Each side wheel of a toy robot carries a light cover. A coloured lamp in the body shines out through the wheel's spokes, and the cover should make it sparkle.

Requirements, measured along the wheel's axis from its inner face:
- The wheel's rim has a recess 57.7 mm across. A narrow step at 6.6 mm, 56.1 mm across inside, forms its floor, and the rim ends at 9.4 mm.
- The hub is 6.6 mm across at its root and ends at 13.4 mm, with a hole for a 2.3 mm tapping screw.
- The cover may stand out to 21 mm.
- It must pass light, survive the toy standards' drop tests and stay on when pulled by a child.
- It turns with the wheel at up to 70 rpm, indoors.
- 200,000 are needed a year.

Light and drops together point to clear polycarbonate, injection moulded. The crown is built from flat facets between rings of 16 corners, with each ring turned half a step from the last. They break up the lamp's light as the wheel turns. The crown peaks at 18.6 mm.

The outside is 57.4 mm across, so it drops into the rim with 0.15 mm all round. The side wall is 2.2 mm thick and stands on the rim's step. A central post meets the hub's end at 13.4 mm. One screw holds the dome there, with its head sunk in the post on a 1.3 mm floor.

A gate scar on the round edge could jam in the recess. I cut a flat 0.5 mm under the round and gate there, where the scar stays clear of the rim.

The part in FreeCAD (millimetres):

```python
"""Dome."""

import math
import FreeCAD as App
import Part
from FreeCAD import Vector

WALL = 2.2
DRAFT = 1
GATE_SINK = 0.5  # a gate's scar lies so far under a face that fits or runs
SCREW = 2.3
HUB_LENGTH = 13.4
DOME_SEAT = 1.3
DOME_D, DOME_FOOT, DOME_FACETS = 57.4, 6.6, 16
DOME_FLAT = DOME_D / 2 - GATE_SINK  # a flat for the gate, inside the wheel's rim
DOME_RINGS = [(29.6, 9), (24, 13.2), (17, 16.2), (9.5, 18), (4, 18.6)]  # radius and height of each ring of corners


def tan(degrees):
    return math.tan(math.radians(degrees))


def polar(r, degrees):
    return r * math.cos(math.radians(degrees)), r * math.sin(math.radians(degrees))


def face(points):
    return Part.Face(Part.makePolygon(points + points[:1]))


def pin(d, start, end, angle=DRAFT):
    """A round pin along z; it narrows by the draft angle, or widens if this is negative."""
    length = end - start
    return Part.makeCone(d / 2, d / 2 - length * tan(angle), length, Vector(0, 0, start))


def facets(wall=0.0):
    """The dome's faceted crown: rings of corners, each half a facet on from the last."""
    rings = [[Vector(*polar(r - wall * r / 50, 360 * (k + j / 2) / DOME_FACETS), z - wall) for k in range(DOME_FACETS + 1)] for j, (r, z) in enumerate(DOME_RINGS)]
    foot = [Vector(p.x, p.y, 0) for p in rings[0]]
    sides = [foot[-2::-1], rings[-1][:-1]] + [[foot[k], foot[k + 1], rings[0][k + 1], rings[0][k]] for k in range(DOME_FACETS)]
    sides += [t for a, b in zip(rings, rings[1:]) for k in range(DOME_FACETS) for t in ([a[k], a[k + 1], b[k]], [a[k + 1], b[k + 1], b[k]])]
    return Part.Solid(Part.Shell([face(side) for side in sides]))


def make_dome():
    # the rim's seam lies at +y, where the flat takes it away
    rim = pin(DOME_D, DOME_FOOT, 20).rotated(Vector(0, 0, 0), Vector(0, 0, 1), 90)
    flat = face([
        Vector(-40, -40, DOME_FOOT),
        Vector(-40, DOME_FLAT, DOME_FOOT),
        Vector(-40, DOME_FLAT - (20 - DOME_FOOT) * tan(DRAFT), 20),
        Vector(-40, -40, 20),
    ]).extrude(Vector(80, 0, 0))
    dome = rim.common(flat).common(facets())

    hollow = facets(WALL).common(pin(DOME_D - 2 * WALL, DOME_FOOT - 1, 20))
    dome = dome.cut(hollow.cut(pin(7.4, HUB_LENGTH, 20, -DRAFT)))
    dome = dome.cut(pin(2 * SCREW + 0.2, HUB_LENGTH + DOME_SEAT, 20, -DRAFT))
    dome = dome.cut(Part.makeCylinder((SCREW + 0.3) / 2, 20))
    return dome.removeSplitter()


result = make_dome()
Part.show(result)
```
